Job: join a mower's cutting disc to the shaft of its motor, true and without slip.

Distances run down from the shoulder on the motor's shaft, which is 10 mm across.

- Shaft end: 8 h7, 24.5 mm long, with one flat 3.3 mm from the axis over the last 10.5 mm, and an M4 thread in its end.
- The disc's upper face lies at 23.5 mm. It has a 14.2 mm bore and three 4.5 mm holes on a 32 mm circle.
- Above the disc a fixed guard leaves a 29.6 mm opening; its underside lies at 13 mm, and its screw heads, on a 43 mm circle, reach down to 16.5 mm.
- 3,000 rpm in both directions, 0.3 N m peak. A lost blade leaves 25 N out of balance.
- Wet grass and sap. The disc must come off for service.
- 30,000 a year.

Running true at 3,000 rpm matters more here than torque. The hub therefore has a long neck, reamed 8 H7 over 15 mm, that sits closely on the round part of the shaft. An M4 screw with a thick washer draws it up against the shoulder. The hub ends 1 mm beyond the shaft, so the washer presses on the hub and not on the shaft.

Below the reamed length, a cast flat takes the 0.3 N m. Its core is tapered, so the flat needs no machining.

The flange is 43 mm across and 4.5 mm thick, with three tapped M4 holes for the disc. A 14 mm spigot under it centres the disc. The neck, up to 14.4 mm across, passes through the guard's opening, and the flange stays 6 mm below the guard and 2.5 mm below its screw heads.

Aluminium A380 is light, stands wet grass and die-casts to this shape in one shot. Only the bore and three holes are cut, in a jig.

The part in FreeCAD (millimetres):

```python
"""Disc hub."""

import math
import FreeCAD as App
import Part
from FreeCAD import Vector

GRIP, REAM_STOCK = 0.03, 0.7  # a press fit's interference, which this bore does without, and what the mould leaves for the reamer
CUTTER_SHAFT = 8
CUTTER_FLAT = 3.3
HUB_FACE = -14.5
HUB_SCREWS = 16
HUB_TOP = 9
HUB_BORE_END = -6


def outline(corners):
    """A closed outline in the XZ plane through corners (r, z) or (r, z, radius)."""
    spots = [Vector(c[0], 0, c[1]) for c in corners]
    ends, arcs = [], []
    for k, here in enumerate(spots):
        if len(corners[k]) < 3:
            ends.append((here, here))
            arcs.append([])
            continue
        radius = corners[k][2]
        come = (here - spots[k - 1]).normalize()
        go = (spots[(k + 1) % len(spots)] - here).normalize()
        half = come.getAngle(go) / 2
        reach = radius * math.tan(half)
        start, leave = here - come * reach, here + go * reach
        middle = here + (go - come).normalize() * (radius / math.cos(half) - radius)
        ends.append((start, leave))
        arcs.append([Part.Arc(start, middle, leave).toShape()])
    edges = []
    for k, (_, leave) in enumerate(ends):
        arrive = ends[(k + 1) % len(ends)][0]
        edges += arcs[k] + [Part.LineSegment(leave, arrive).toShape()]
    return Part.Wire(edges)


def ring_of(count, radius, start=0.0):
    angles = [math.radians(start + k * 360 / count) for k in range(count)]
    return [(radius * math.cos(a), radius * math.sin(a)) for a in angles]


def turned(profile):
    """The outline (r, z) or (r, z, radius) revolved about the Z axis."""
    return Part.Face(outline(profile)).revolve(Vector(0, 0, 0), Vector(0, 0, 1), 360)


def rod(d, z0, z1, x=0.0, y=0.0):
    return Part.makeCylinder(d / 2, z1 - z0, Vector(x, y, z0))


def cored(bearing):
    """The radius of a reamed bore as the mould leaves it."""
    return (bearing - REAM_STOCK) / 2


def bearing_seat(bearing, mouth, floor, grip=GRIP):
    """What drill and reamer take out of a bore, here the shaft's; the drill's point runs on below the reamed length."""
    seat, drill = (bearing - grip) / 2, (bearing - 0.5) / 2
    return turned([(0, mouth + 1), (seat, mouth + 1), (seat, floor), (drill, floor),
                   (0, floor - drill * math.tan(math.radians(31)))])


def flatted(d, flat, z):
    """The section at height z of a bore with one flat, so far from its axis."""
    half = math.sqrt((d / 2) ** 2 - flat ** 2)
    right, left = Vector(half, flat, z), Vector(-half, flat, z)
    return Part.Wire([Part.Arc(right, Vector(0, -d / 2, z), left).toShape(),
                      Part.LineSegment(left, right).toShape()])


def make_disc_hub(machined=True):
    """The shaft's shoulder is at z = 9 (HUB_TOP), and z points up, so the brief's distances run down from there.
    The neck is reamed 8 H7 and drawn up against that shoulder; below the reamed length a cast flat drives it."""
    end, core = HUB_FACE - 2, cored(CUTTER_SHAFT)
    hub = turned([(0, end), (6.9, end), (7, HUB_FACE), (21.6, HUB_FACE), (21.6, HUB_FACE + 1.5),
                  (21.3, HUB_FACE + 4.5, 1), (7.2, HUB_FACE + 4.5, 1.5), (6.7, HUB_TOP), (0, HUB_TOP)])
    hub = hub.cut(Part.makeLoft([flatted(CUTTER_SHAFT + play, CUTTER_FLAT + play / 2, z)
                                 for z, play in ((end, 0.45), (HUB_BORE_END + 0.5, 0.1))], True, True))
    hub = hub.cut(turned([(0, HUB_BORE_END), (core - 0.35, HUB_BORE_END), (core, HUB_TOP - 0.6),
                          (core + 0.6, HUB_TOP), (0, HUB_TOP)]))
    if machined:
        hub = hub.cut(bearing_seat(CUTTER_SHAFT, HUB_TOP, HUB_BORE_END, grip=0))
        for x, y in ring_of(3, HUB_SCREWS, 60):
            hub = hub.cut(rod(4, HUB_FACE - 1, HUB_FACE + 6, x, y))
    return hub.removeSplitter()


result = make_disc_hub()
Part.show(result)
```
